Four of these carry the two base rails of a benchtop gantry and bolt it to the bench. Measure z from the bench, y from the rail's centreline and x from the foot's middle.

The rail's flat back is 45 mm wide and lies at z 48. It has two slots at y ±16 for M4 nuts. The rail ends 40 mm from the foot's middle, and a housing continues from there at almost the same height, so nothing may press on it. The bench takes M5 bolts.

Tall uprights stand on the rails, with a beam about 490 mm above them. Sole and top must therefore be parallel within 0.02 mm. Each rail lies on two feet 575 mm apart, so the four feet of a machine must also be equally high within 0.05 mm. Allow 150 N down and 100 N along the rail in work; knocks at the end stops will be tested on the machine. The same foot, turned round, must serve the other rail. Indoor use, 400 a year.

The side view does most of the work, so I extrude it in 6063-T6 and mill the ends back. An extrusion is not parallel enough: 0.02 mm across the 45 mm top already moves the beam 0.2 mm. The sole is therefore faced, and then the top with the foot standing on it. The four feet of a machine get their tops at one cutter setting: 0.3 mm between the two under a rail would move the beam 0.26 mm along it.

The top plate is 76 mm long and ends 2 mm short of the housing. Its M4 screws lie at x ±33.5, outside the 52 mm body, where a driver reaches them from below through holes in the flange.

The flange is 86 mm long and spreads to y -43. Two bench bolts go at its outer edge and two through the inner driver holes.

A window lightens the body. An arch under the sole leaves two pads, joined by a narrow strip along the inner edge.

The part in FreeCAD (millimetres):

```python
"""Foot."""

import math

import FreeCAD as App
import Part
from FreeCAD import Vector

PITCH = {3: 0.5, 4: 0.7, 5: 0.8}
CORE = {3: 2.5, 4: 3.3, 5: 4.2}
CLEAR = {3: 3.4, 4: 4.5, 5: 5.5}
RUN_OUT = 2.5  # pitches of drilled hole under a blind thread
RAIL_W = 45
SLOT_Y = 16
WINDOW_R = 2
FOOT_H = 48
FOOT_L = 86
FOOT_OUT = 43
FOOT_PAD_T, FOOT_TOP_T, FOOT_TOP_L, FOOT_BODY_L, FOOT_R = 7, 6.5, 76, 52, 4.2
FOOT_SLOPE = (41, 19)  # its outer face leans in from the first to the second
FOOT_WINDOW, FOOT_WINDOW_AT = (19, 21), (3.5, 28.5)
FOOT_ARCH_L, FOOT_ARCH_H, FOOT_ARCH_Y = 44, 12, 15
FOOT_NOTCH_L, FOOT_NOTCH_H, FOOT_NOTCH_Y = 40, 9, -3
FOOT_SCREW_X, FOOT_BOLT_X, FOOT_BOLT_Y = 33.5, 36, -37
FOOT_SPARE_X, FOOT_SPARE_Z, FOOT_SPARE_THREAD = 17, (9, 39.5), 5
SIDES = (-1, 1)
X, Y, Z = Vector(1, 0, 0), Vector(0, 1, 0), Vector(0, 0, 1)


def grid(dx, dy):
    return [(i * dx / 2, j * dy / 2) for i in SIDES for j in SIDES]


FOOT_SCREWS = grid(2 * FOOT_SCREW_X, 2 * SLOT_Y)
FOOT_BOLTS = [(s * FOOT_BOLT_X, FOOT_BOLT_Y) for s in SIDES]


def rounded(length, width, r, corner, x=X, y=Y):
    """A rectangle with round corners, length along x and width along y from its low corner."""
    def p(a, b):
        return corner + x * a + y * b

    k = r * (1 - math.sqrt(0.5))
    l, w = length, width
    return Part.Face(Part.Wire([
        Part.LineSegment(p(r, 0), p(l - r, 0)).toShape(),
        Part.Arc(p(l - r, 0), p(l - k, k), p(l, r)).toShape(),
        Part.LineSegment(p(l, r), p(l, w - r)).toShape(),
        Part.Arc(p(l, w - r), p(l - k, w - k), p(l - r, w)).toShape(),
        Part.LineSegment(p(l - r, w), p(r, w)).toShape(),
        Part.Arc(p(r, w), p(k, w - k), p(0, w - r)).toShape(),
        Part.LineSegment(p(0, w - r), p(0, r)).toShape(),
        Part.Arc(p(0, r), p(k, k), p(r, 0)).toShape(),
    ]))


def hole(d, depth, origin, z=Z):
    return Part.makeCylinder(d / 2, depth, origin, z * -1)


def tapped(m, depth, origin, z=Z):
    return [hole(m, depth, origin, z), hole(CORE[m], depth + RUN_OUT * PITCH[m], origin, z)]


def foot_section(stock=0):
    """stock: on sole and top, which are faced parallel so that both uprights stand square to the bench."""
    side, neck, top = RAIL_W / 2, FOOT_H - FOOT_TOP_T, FOOT_H + stock
    points = [(-FOOT_OUT, -stock), (side, -stock), (side, top), (-side, top), (-side, neck), (-FOOT_SLOPE[1], neck), (-FOOT_SLOPE[0], FOOT_PAD_T), (-FOOT_OUT, FOOT_PAD_T)]
    x = -FOOT_BODY_L / 2
    section = Part.Face(Part.makePolygon([Vector(x, y, z) for y, z in points + points[:1]]))
    corner = Vector(x, FOOT_WINDOW_AT[0] - FOOT_WINDOW[0] / 2, FOOT_WINDOW_AT[1] - FOOT_WINDOW[1] / 2)
    return section.cut(rounded(*FOOT_WINDOW, WINDOW_R, corner, Y, Z)).Faces[0]


side, neck = RAIL_W / 2, FOOT_H - FOOT_TOP_T
body = foot_section().extrude(X * FOOT_BODY_L)
pad = rounded(FOOT_L, FOOT_OUT + side, FOOT_R, Vector(-FOOT_L / 2, -FOOT_OUT, 0)).extrude(Z * FOOT_PAD_T)
top = Part.makeBox(FOOT_TOP_L, RAIL_W, FOOT_TOP_T, Vector(-FOOT_TOP_L / 2, -side, neck))
foot = body.fuse([pad, top]).removeSplitter()

# the arch between the two pads
arch_w = 2 * (FOOT_OUT + FOOT_ARCH_Y)
arch = rounded(FOOT_ARCH_L, arch_w, FOOT_R, Vector(-FOOT_ARCH_L / 2, FOOT_ARCH_Y - arch_w, 0))
foot = foot.cut(arch.extrude(Z * FOOT_ARCH_H))

# the opening under the top plate
notch = rounded(FOOT_NOTCH_L, FOOT_NOTCH_H, FOOT_R, Vector(-FOOT_NOTCH_L / 2, FOOT_NOTCH_Y, neck - FOOT_NOTCH_H), X, Z)
foot = foot.cut(notch.extrude(Y * -FOOT_OUT))

holes = [hole(CLEAR[4], FOOT_TOP_T, Vector(x, y, FOOT_H)) for x, y in FOOT_SCREWS]
# M5 bench bolts
holes += [hole(CLEAR[5], FOOT_PAD_T, Vector(x, y, FOOT_PAD_T)) for x, y in FOOT_BOLTS]
# the inner two take bench bolts too; the outer two let a straight driver through
holes += [hole(CLEAR[5], FOOT_PAD_T, Vector(x, y, FOOT_PAD_T)) for x, y in FOOT_SCREWS]
for s in SIDES:
    holes.append(hole(4, side - FOOT_ARCH_Y + FOOT_R / 2, Vector(s * FOOT_SPARE_X, side, FOOT_SPARE_Z[0]), Y))
    holes += tapped(4, FOOT_SPARE_THREAD, Vector(s * FOOT_SPARE_X, side, FOOT_SPARE_Z[1]), Y)

result = foot.cut(holes).removeSplitter()
Part.show(result)
```
